This flange joins a 125 mm chuck to a lathe spindle. Distances in mm run forward from the spindle's 60 mm shoulder.

- Spindle: 45.98 register to 8, groove of 41.5 diameter to 12, thread M45 x 1.5 to its end at 24.5.
- Housing end: face at 2, 100 across. Its fixed cover is 90 across with a 60.5 bore and stands out to 5.
- Chuck: recess 95 x 4 with a sharp mouth, three M8 threads on a 108 circle, 14 deep. Bolts are M8 x 20, put in from behind.

It is tightened to 100 N m with a pin spanner, 8 mm pin. Reverse torque of 15 N m must not unscrew it: two M5 x 12 screws with 3.5 mm dog points are to catch in the groove. The cut puts 1,000 N across, 105 ahead. Help keep chips off the cover. 600 a year.

Centring passes through this piece, so register, spigot and chuck face are ground in one holding. It is turned from C45 and blackened. The hub's end seats on the spindle's shoulder and sets the chuck square, so it is then ground parallel to the chuck face.

The plate is 125 mm across and 17 mm thick. A 60 mm hub reaches 4 mm back through the cover to the spindle's shoulder. Around it the back is hollowed 2 mm deep to 91 mm, so the rim overlaps the cover by 1 mm with 0.5 mm around it: a dust trap that does not rub.

The 46 mm register and its run-out take 12 mm, then 12.5 mm of thread follows. The spigot is 94.98 mm and 3.5 mm high, short of the recess floor, so that the flat faces can meet. Grinding leaves a radius of about 0.2 mm in a plain corner at the spigot's foot, and the recess's sharp mouth would ride on it, about 0.14 mm off the face. So this corner has an undercut 1 mm wide and 0.3 mm deep into both spigot and face, turned before grinding; 2 mm of the spigot's height is left to centre the chuck. The register's mouth has a 0.5 mm chamfer to clear the like radius at the spindle's shoulder, which would hold the hub off as far. Bolt heads are sunk 8.5 mm, which leaves 11.5 mm of bolt in the chuck.

Two opposite radial holes do double duty: M5 thread inside for the dog-point screws, and 8 mm wide, 10 deep at the rim for the pin spanner.

The model, in build123d:

```python
"""Flange. Screws against the spindle's collar, and two dog points keep it from running off; its spigot centres the chuck (DIN 6350, 125).

Heights count forward from the chuck face; the spindle's shoulder, from which the brief counts, is at -21."""

from build123d import *

FLANGE_T = 17
FLANGE_EDGE = 1.2
FLANGE_HUB, LIP_D, LIP_DEPTH = 4, 91, 2  # the flange's back reaches over the front cover as a labyrinth
COLLAR_D = 60
PILOT_D = 46
PILOT_L = 8
NOSE_THREAD = 45
CATCH_GROOVE_W = 4
CATCH_ANGLES, CATCH_R, CATCH_ACCESS, PIN_HOLE = (75, 255), 34, 5.5, (8, 10)  # their holes also take a pin spanner DIN 1810 B
CATCH_Z = PILOT_L + CATCH_GROOVE_W / 2 - FLANGE_HUB - FLANGE_T
CHUCK_D = 125
RECESS_D = 95
SPIGOT_H = 3.5
UNDERCUT_W, UNDERCUT_DEPTH = 1, 0.3  # at the spigot's foot, so that the chuck meets the face
BOLT_CIRCLE = 108
BOLT_HOLE = 8.4
BOLT_SINK = (13.5, 8.5)
JAW_ANGLES = (0, 120, 240)
DOG_THREAD = 5
SLIP = 0.02
EDGE = 0.5
UP = (Align.CENTER, Align.CENTER, Align.MIN)


def radial(angle, radius, z):
    """A place on a round piece, with its z pointing away from the axis."""
    return Rot(Z=angle) * Pos(radius, 0, z) * Rot(Y=90)


with BuildPart() as flange:
    with Locations((0, 0, -FLANGE_T)):
        Cylinder(CHUCK_D / 2, FLANGE_T, align=UP)
    chamfer(flange.edges().sort_by(Axis.Z)[0], FLANGE_EDGE)
    chamfer(flange.edges().sort_by(Axis.Z)[-1], EDGE)
    Cylinder((RECESS_D - SLIP) / 2, SPIGOT_H, align=UP)
    chamfer(flange.edges().sort_by(Axis.Z)[-1], EDGE)
    with BuildSketch(Plane.XZ):  # the undercut goes into both spigot and face
        with Locations(((RECESS_D - SLIP) / 2 - UNDERCUT_DEPTH, -UNDERCUT_DEPTH)):
            Rectangle(UNDERCUT_W + UNDERCUT_DEPTH, UNDERCUT_W + UNDERCUT_DEPTH, align=Align.MIN)
    revolve(mode=Mode.SUBTRACT)
    with Locations(Location((0, 0, -FLANGE_T), (180, 0, 0))):
        Hole(LIP_D / 2, LIP_DEPTH)
        with Locations((0, 0, -LIP_DEPTH)):
            Cylinder(COLLAR_D / 2, LIP_DEPTH + FLANGE_HUB, align=UP)
        with Locations((0, 0, FLANGE_HUB)):
            CounterBoreHole(NOSE_THREAD / 2, PILOT_D / 2, PILOT_L + CATCH_GROOVE_W)
        with PolarLocations(BOLT_CIRCLE / 2, len(JAW_ANGLES)):
            CounterBoreHole(BOLT_HOLE / 2, BOLT_SINK[0] / 2, BOLT_SINK[1])
    chamfer(flange.edges().group_by(Axis.Z)[0].sort_by(SortBy.RADIUS)[0], EDGE)  # clears the radius at the spindle's shoulder
    with Locations(*[radial(angle, CHUCK_D / 2, CATCH_Z) for angle in CATCH_ANGLES]):
        CounterBoreHole(DOG_THREAD / 2, CATCH_ACCESS / 2, CHUCK_D / 2 - CATCH_R, CHUCK_D / 2)
        with Locations((0, 0, -PIN_HOLE[1])):
            CounterSinkHole(CATCH_ACCESS / 2, PIN_HOLE[0] / 2, PIN_HOLE[1], 118)

result = flange.part
```
